- Takes the drive from a servo motor's pinion in the first, fastest gear stage, and slows it about 4.6 to 1.
- Motor pinion: module 0.3, 7 teeth, 20°, profile shift +0.4. Centre distance 5.85 mm. It turns at 50,000 rpm and gives 3.8 mN m at stall.
- Heights are from the cover's inner face. The motor pinion's teeth run from 0.1 to 1.3 mm.
- The wheel sits on the next pinion: a 2.02 mm seat from 0.05 mm up to a toothed shoulder at 1.0 mm.
- Another wheel turns above, from 1.2 mm.
- The pocket round the wheel is 10.3 mm across.
- Greased for life in a closed case.
- 600 needed a year.

The centre distance settles the teeth: 2 × 5.85 / 0.3 = 39, less 7, leaves 32, and 32/7 is 4.57 to 1. The pinion is shifted by +0.4, so the wheel takes −0.4 and the distance stays standard. The teeth are thinned by 0.02 mm for backlash. The tip circle is 9.96 mm, which clears the pocket by 0.18 mm.

The load is small: 3.8 mN m / 1.05 mm = 3.6 N. On a tooth 0.8 mm wide with module 0.3 that is 15 MPa, or some 45 MPa at the root with a form factor of 3. Brass bears that and cuts cleanly, so the blank is turned and the teeth are hobbed, with no hardening.

The wheel is 0.8 mm thick. Seated against the shoulder it keeps 0.2 mm to the cover and to the wheel above. A 2.00 mm bore makes a 0.02 mm press fit on the seat.

The part in build123d (millimetres):

```python
"""First wheel. The cover's inner face lies at z = -6.5."""

import math
from collections import namedtuple
from build123d import *

SHORT_PIN_D = 1.2
PIN_PLAY = 0.05
Teeth = namedtuple("Teeth", "module count shift low high angle", defaults=(20,))
MODULE = 0.3
BACKLASH = 0.02
FIRST_WHEEL = Teeth(MODULE, 32, -0.4, -6.3, -5.5)
Hub = namedtuple("Hub", "seat bore low")
FIRST_HUB = Hub(2, SHORT_PIN_D + PIN_PLAY, -6.45)


def polar(radius, angle):
    return (radius * math.cos(math.radians(angle)), radius * math.sin(math.radians(angle)))


def slab(sketch, low, high, plane=Plane.XY, mode=Mode.ADD):
    """Extrudes a sketch between two heights over a plane."""
    extrude(sketch.moved(plane.offset(low).location), high - low, dir=plane.z_dir, mode=mode)


def discs(*circles):
    """Circles given as (centre, diameter)."""
    with BuildSketch() as sketch:
        for at, d in circles:
            with Locations(at):
                Circle(d / 2)
    return sketch.sketch


CUT = Mode.SUBTRACT


def tip_radius(t):
    """Pinions of ten teeth and fewer are topped, so that their tips keep a land."""
    return t.module * (t.count / 2 + (1 if t.count > 10 else 0.85) + t.shift)


def gear_outline(t):
    """Involute teeth; the first tooth lies on +x."""
    pitch, angle = t.module * t.count / 2, math.radians(t.angle)
    base, root, tip = pitch * math.cos(angle), pitch - (1.25 - t.shift) * t.module, tip_radius(t)
    involute = lambda r: math.tan(math.acos(min(base / r, 1))) - math.acos(min(base / r, 1))
    width = t.module * (math.pi / 2 + 2 * t.shift * math.tan(angle)) - BACKLASH
    half = lambda r: math.degrees(width / (2 * pitch) + involute(pitch) - involute(r))
    radii = (root, (max(root, base) + tip) / 2 - 0.2 * t.module, tip)
    with BuildSketch() as sketch:
        with BuildLine():
            for k in range(t.count):
                at = 360 * k / t.count
                rising, falling = ([polar(r, at + side * half(r)) for r in radii] for side in (-1, 1))
                ThreePointArc(*rising)
                Line(rising[2], falling[2])
                ThreePointArc(*falling)
                Line(falling[0], polar(root, at + 360 / t.count - half(root)))
        make_face()
    return sketch.sketch


t = FIRST_WHEEL
hub = FIRST_HUB

with BuildPart() as part:
    slab(gear_outline(t), t.low, t.high)
    slab(discs(((0, 0), hub.seat)), t.low, t.high, mode=CUT)

result = part.part
```
